- Covers a clamped seam between two links of a robot arm: keeps drinks and cloths off the clamp, and fingers off its edges.
- Datum: the seam's plane. The clamp is 113 mm across and 10.4 mm wide, centred on it.
- Shoulders of the links stand 5.4 mm to one side and 7.2 mm to the other. They are 115 to 117 mm across.
- At some seams the 7.2 mm side is a housing that turns at 180°/s. There a plastic ring, 112.5 mm across, lies under the cover's edge, which slides on it.
- A fitter must get it off and on again by hand, without tools, whenever a joint is changed.
- Grease and cleaning agents reach it.
- 20,000 a year.

A part that comes off by hand, closes round a clamp and needs no fastener is an elastic band. NBR bears grease, and the ring is pressed in a simple mould.

Its bore is moulded at 111.5 mm and stretched over the 113 mm clamp. That 1.3% holds it in place, yet it still rolls aside by hand. The same stretch closes its edge onto the 112.5 mm plastic ring where the neighbour turns.

The shoulders are 12.6 mm apart and the band is 12.4 mm wide, so 0.1 mm stays free at each side and the rubber doesn't drag on a turning face. In place it stands 1.4 mm above the clamp, 115.8 mm across, about level with the links. One outer edge has a 0.4 mm chamfer.

The model shows the ring as moulded, bore and outside alike: 114.3 mm across, with a wall of 1.4 mm. Moulded at the 115.8 mm that it measures in place, its wall would be 2.15 mm, and it would stand 2.1 mm above the clamp, 117 mm across.

The model, in build123d:

```python
"""Large flat ring."""

import math
from build123d import *

NECK_R = 42
NEAR_SHOULDER, FAR_SHOULDER = 5.4, 7.2
CLAMP_DEPTH = 14.5
BAND, BAND_PLAY, STRETCH = 1.4, 0.1, 0.75  # flat rings are moulded under size


def chamfered(corners):
    """An outline of (r, z); a third number chamfers that corner."""
    points = []
    for before, corner, after in zip([corners[-1], *corners], corners, [*corners[1:], corners[0]]):
        for other in (before, after) if len(corner) > 2 else ():
            share = corner[2] / math.dist(corner[:2], other[:2])
            points.append(tuple(c + (o - c) * share for c, o in zip(corner[:2], other)))
        if len(corner) == 2:
            points.append(corner)
    return points


def half_section(corners):
    with BuildSketch(Plane.XZ) as sketch:
        with BuildLine():
            Polyline(*chamfered(corners), close=True)
        make_face()
    return sketch.sketch


def turned(corners):
    with BuildPart() as piece:
        revolve(half_section(corners), Axis.Z)
    return piece.part


seat_r = NECK_R + CLAMP_DEPTH
foot = -NEAR_SHOULDER
top = FAR_SHOULDER

# drawn as moulded; the clamp stretches its bore to seat_r
bore_r = seat_r - STRETCH
outer_r = bore_r + BAND
foot, top = foot + BAND_PLAY, top - BAND_PLAY

result = turned([(bore_r, foot), (outer_r, foot), (outer_r, top, 0.4), (bore_r, top)])
```
